This deck carries a small indoor robot car; 5,000 are needed a year, inside a 210 mm circle. From its centre, x forward and y left: wheels 66 mm across and 26 wide stand at y = ±73.5 on an axle at x = 0, 11.3 below the underside; gearboxes 18.8 wide touch the underside at y = ±45.6, each between two hanging plates (stems 12 × 2.5 at x = −20.5, heads on top); each gearbox's upper M3 screw runs along y, 2.55 below the underside, its 5.5 mm square nut travelling from |y| = 25 to 33.7 without a spanner; M3 posts stand at (±47.5, ±71.1), and M3 caster spacers hang on 23.5 × 29 centred at x = ±66. The front posts press down with 5.4 N together, each drive twists its plates with 0.23 N m, M3 accessories are added on top, and 12 mm plugs pass through.

The deck must square two drives and still be a flat piece, so I laser-cut it from 2.5 mm plywood, 190 mm across.

Each wheel cut-out is 71 mm long and reaches in to y = 57.5. That leaves 3 mm beside the tyre and about 4.5 mm at each end, and wood beyond the ends for the posts.

Each inner stem gets a slot of 12.2 × 2.8 mm and each outer one an open notch with 0.8 mm lead-in chamfers. The web between them is 18.8 mm, the gearbox's width, so both plates close on it and align the axle.

A nut's flat lies 2.75 mm from the screw's axis, 0.2 mm too far. A groove 6 × 9 × 0.3 mm, engraved with the underside up, lets it slide but not turn.

A 38 mm opening and four 14.5 mm holes pass cables; 3.2 mm holes take M3. Beside the opening 77 mm of wood remains: 5.4 × 47.5/80 = 3.2 MPa.

CAD program (CadQuery, mm):

```python
"""Lower deck."""

from math import cos, radians, sin
import cadquery as cq

DECK_D = 190
PLY = 2.5  # thin hobby plywood, bought in
OPENING_D = 38
HOLE_D = 3.2  # M3 clearance
RING_R = 85.5
RING_STEP = 360 / 32
RING_STEPS = 5  # from the middle of each end out to the posts
ROW_X, ROW_PITCH, ROW_HOLES = 38, 9.5, 5
SENSOR_X, SENSOR_PITCH = 88, 4.8
CABLE_HOLE_D = 14.5
CABLE_HOLE_X, CABLE_HOLE_Y = (38, -57), 38
CUTOUT_L, CUTOUT_Y, CUTOUT_TIP_R = 71, 57.5, 2
SLOT_PLAY, NOTCH_LEAD = (0.2, 0.3), 0.8  # along and across a motor plate; the chamfer at a notch's mouth
RELIEF_W, RELIEF_L, RELIEF_DEPTH = 6, 9, 0.3  # a groove under the deck, in which a square nut slides and cannot turn
STEM_W = 12
CASE_T = 18.8
MOUNT_X = -20.5
CASTER_X, CASTER_HOLES = 66, (23.5, 29)
GEARBOX_Y = CUTOUT_Y - PLY - CASE_T / 2
INNER_PLATE_Y = GEARBOX_Y - CASE_T / 2 - PLY
RELIEFS = [(MOUNT_X, side * (INNER_PLATE_Y - RELIEF_L / 2)) for side in (-1, 1)]


def polar(r, angle):
    return (r * cos(radians(angle)), r * sin(radians(angle)))


def deck_face(caster_ends):
    """The disc with its round holes; the sensor row lies toward +x."""
    cable_holes = [(x, side * CABLE_HOLE_Y) for x in CABLE_HOLE_X for side in (-1, 1)]
    ring = [end + k * RING_STEP for end in (0, 180) for k in range(-RING_STEPS, RING_STEPS + 1) if end or k]
    sensors = [(SENSOR_X, (i - (ROW_HOLES - 1) / 2) * SENSOR_PITCH) for i in range(ROW_HOLES)]
    casters = [
        (end * CASTER_X + i * CASTER_HOLES[0] / 2, j * CASTER_HOLES[1] / 2)
        for end in caster_ends
        for i in (-1, 1)
        for j in (-1, 1)
    ]
    return (
        cq.Workplane("XY")
        .circle(DECK_D / 2)
        .circle(OPENING_D / 2)
        .pushPoints(cable_holes)
        .circle(CABLE_HOLE_D / 2)
        .pushPoints([polar(RING_R, angle) for angle in ring])
        .circle(HOLE_D / 2)
        .rarray(2 * ROW_X, ROW_PITCH, 2, ROW_HOLES)
        .circle(HOLE_D / 2)
        .pushPoints(sensors + casters)
        .circle(HOLE_D / 2)
    )


deck = deck_face([1, -1]).extrude(PLY)

cutouts = (
    cq.Workplane("XY")
    .rarray(1, 2 * CUTOUT_Y + DECK_D / 2, 1, 2)
    .rect(CUTOUT_L, DECK_D / 2)
    .extrude(PLY)
)
deck = deck.cut(cutouts)
deck = (
    deck.edges("|Z")
    .filter(lambda e: abs(abs(e.Center().x) - CUTOUT_L / 2) < 0.01 and abs(e.Center().y) > CUTOUT_Y + 1)
    .fillet(CUTOUT_TIP_R)
)

# A slot for each inner motor plate and a notch for each outer one
# The web between them is as wide as the gearbox: both plates close on it, and it squares the axle
slots = (
    cq.Workplane("XY")
    .pushPoints([
        (MOUNT_X, side * GEARBOX_Y + plate * (CASE_T + PLY + SLOT_PLAY[1]) / 2)
        for side in (-1, 1)
        for plate in (-1, 1)
    ])
    .rect(STEM_W + SLOT_PLAY[0], PLY + SLOT_PLAY[1])
    .extrude(PLY)
)
deck = deck.cut(slots)
deck = (
    deck.edges("|Z")
    .filter(lambda e: abs(abs(e.Center().y) - CUTOUT_Y) < 0.01 and abs(e.Center().x - MOUNT_X) < STEM_W)
    .chamfer(NOTCH_LEAD)
)

reliefs = cq.Workplane("XY").pushPoints(RELIEFS).rect(RELIEF_W, RELIEF_L).extrude(RELIEF_DEPTH)
result = deck.cut(reliefs)
```
